Close the front of a mower's tub-shaped steel chassis and support the two posts that carry its lifting head; 200 a year, outdoors in mud and wet. Measured from the middle of the tub's inner floor, the walls stand 315 mm to each side, 63 (right) and 195 mm (left) high, with a 6 mm inside bend at the floor; the posts, 35 mm wide, are centred 163 mm out with their undersides 130 mm up, and a 6.35 mm upright plate meets the back of this part below each post and runs on up the post's back, to which it is welded. A lift cylinder of 50 mm diameter passes through on the centre line with its axis 56 to 77 mm up and a G1/4 port, 20 mm across, reaching 34 mm to the left, where a hose is screwed in, a 50.8 mm square cross tube lies against the front with its top 17 mm up, and each post is pulled forward with up to 6.3 kN, 205 mm above the floor.

The part has to fill the tub's end, reach up under two posts and leave a way for the cylinder. All of that lies in one plane, so it is a single laser-cut plate of 4.76 mm S235, welded round its edge, with no bends.

Two shoulders rise 130 mm to meet the posts. Between them is a notch, 150 mm wide from floor to top. Its floor lies 17 mm up, so the barrel clears it by about 13 mm at its lowest. Its width is for the hose: a G1/4 banjo fitting stands out about 30 mm from the port. A notch 80 mm wide at its floor and 120 mm at the top would clear the port itself by 11 mm, but the fitting would run some 19 mm into the left shoulder. This one leaves 41 mm beside the port, so the fitting clears the shoulder by about 11 mm. The notch's corners are rounded by 15 mm below, because the plate is weakest there; the cross tube, level with the notch's floor, bridges that weak place.

The lower corners are cut off by 7 mm to clear the tub's bend. At both sides the plate stops level with the lower, right wall. The upright plates behind it take most of the posts' tilting load.

The part in FreeCAD (millimetres):

```python
"""Nose. z is measured from the ground, so the tub's inner floor lies at z = 154.76; x = 0 is the tub's middle, +x its left side, and the front faces -y."""

import math
import FreeCAD as App
import Part
from FreeCAD import Vector

PLATE = 4.76
TUB_X = 320
TUB_Z = 150
TUB_LOW = 218
FLOOR_Z, WALL_X = TUB_Z + PLATE, TUB_X - PLATE
POST_Y = -476
POST = (34.925, 44.45)
POST_Z = (285, 450)
NOSE_Y = POST_Y + POST[1]
NOTCH_Z = 172


def outline(points, y):
    """A face at y from its corners (x, z), or (x, z, radius) where a corner is round."""
    corners, ends, edges = [Vector(p[0], y, p[1]) for p in points], [], []
    arcs = []
    for k, (point, here) in enumerate(zip(points, corners)):
        back = (corners[k - 1] - here).normalize()
        on = (corners[(k + 1) % len(points)] - here).normalize()
        r, half = point[2] if len(point) > 2 else 0, back.getAngle(on) / 2
        ends.append((here + back * (r / math.tan(half)), here + on * (r / math.tan(half))))
        if r:
            middle = here + (back + on).normalize() * (r / math.sin(half) - r)
            arcs.append(Part.Arc(ends[k][0], middle, ends[k][1]).toShape())
        else:
            arcs.append(None)
    for arc, a, b in zip(arcs, ends, ends[1:] + ends[:1]):
        if arc:
            edges.append(arc)
        if (a[1] - b[0]).Length > 1e-6:
            edges.append(Part.LineSegment(a[1], b[0]).toShape())
    return Part.Face(Part.Wire(edges))


half = [(WALL_X - 7, FLOOR_Z), (WALL_X, FLOOR_Z + 7), (WALL_X, TUB_LOW), (181, TUB_LOW, 5), (178, POST_Z[0]), (75, POST_Z[0], 8), (75, NOTCH_Z, 15)]
profile = outline(half + [(-p[0], *p[1:]) for p in half[::-1]], NOSE_Y)  # notched for the lift cylinder and the hose fitting on its left
nose = profile.extrude(Vector(0, -PLATE, 0))

result = nose
Part.show(result)
```
